Two of these hold a battery pack down in the base of a mobile robot, 300 a year in all. The pack weighs 7.5 kg, is 172 mm wide and 88 mm high, and stands on a flat steel floor. In that floor are M5 threads 99 mm to each side of the pack's middle. A soft pad that needs a 2 mm gap lies on top of the pack. A printer drawer slides overhead: its underside is 110 mm above the floor, and from 78 mm up its side walls and nuts leave 90.8 mm free on each side of the middle. A bump in the van lifts the pack with up to its own weight, shared by both straps; they are 120 mm apart, and the pack's middle lies 45 mm from one and 75 mm from the other. The place is dry.

The drawer settles the section. Half the pack is 86 mm; with 2 mm of clearance and 1.5 mm of sheet the upright's outside lies at 89.5 mm, just inside the 90.8 mm that is free. Thicker sheet would narrow that margin.

The strap is a hat of 24 mm wide steel, 90 mm high inside, which leaves the pad its 2 mm. The strap nearer the pack's middle takes 74 x 75 / 120 = 46 N. Spread over the top span that is 46 x 177.5 / 8 = 1.02 N m on 9 mm³, or 113 MPa, which mild sheet steel bears.

The feet turn outward to 106 mm, with 5.5 mm holes at 99 mm, so the screws are driven from above beside the pack. The blank is a laser-cut strip with four bends of 1.5 mm inner radius. The feet are bent first, while the strip is still open, and zinc protects the cut edges.

The part in build123d (millimetres):

```python
"""Battery strap. The floor that the pack stands on is at z = 116, and the pack's middle at x = 0."""

from build123d import *

PLATE_Z, PLATE_T = 110, 4
BATTERY = (172, 296, 88)
STRAP_AT = (99, 60)
STRAP_W = 24
STRAP_T = 1.5
SHEET_T = 2
UP = (0, 0, 1)
SIDES = (-1, 1)


def pegs(d, length, places, mode=Mode.ADD):
    """Round bars that run down from each place, as a screw's shank does; a negative length runs up."""
    with Locations(*places):
        Cylinder(d / 2, abs(length), align=(Align.CENTER, Align.CENTER, Align.MAX if length > 0 else Align.MIN), mode=mode)


def holes(d, depth, places):
    pegs(d, depth, places, Mode.SUBTRACT)


def folded(plane, path, thickness, radius, width):
    """Sheet bent along the middle line path, extruded by half the width to both sides of the plane."""
    path = [Vector(p) for p in path]
    ways = [(b - a).normalized() for a, b in zip(path, path[1:])]
    pairs = list(zip([ways[0], *ways], [*ways, ways[-1]]))
    across = [(u + v).cross(Vector(UP)) * (thickness / 2 / (1 + u.dot(v))) for u, v in pairs]
    with BuildSketch(plane) as section:
        with BuildLine():
            Polyline(*[p + n for p, n in zip(path, across)], *[p - n for p, n in zip(path, across)][::-1], close=True)
        make_face()
        for p, n, (u, v) in list(zip(path, across, pairs))[1:-1]:
            for side in SIDES:
                fillet(section.vertices().sort_by_distance(p + n * side)[0], radius + thickness * (side * u.cross(v).Z > 0))
    extrude(section.sketch, width / 2, both=True)


PLATE_TOP = PLATE_Z + PLATE_T
BATTERY_Z = PLATE_TOP + SHEET_T

x, foot, top = BATTERY[0] / 2 + 2 + STRAP_T / 2, BATTERY_Z + STRAP_T / 2, BATTERY_Z + BATTERY[2] + 2 + STRAP_T / 2
toe = STRAP_AT[0] + 7
with BuildPart() as strap:
    folded(Plane.XZ, [(-toe, foot), (-x, foot), (-x, top), (x, top), (x, foot), (toe, foot)], STRAP_T, STRAP_T, STRAP_W)
    holes(5.5, 5, [Pos(s * STRAP_AT[0], 0, foot + 2) for s in SIDES])

result = strap.part
```
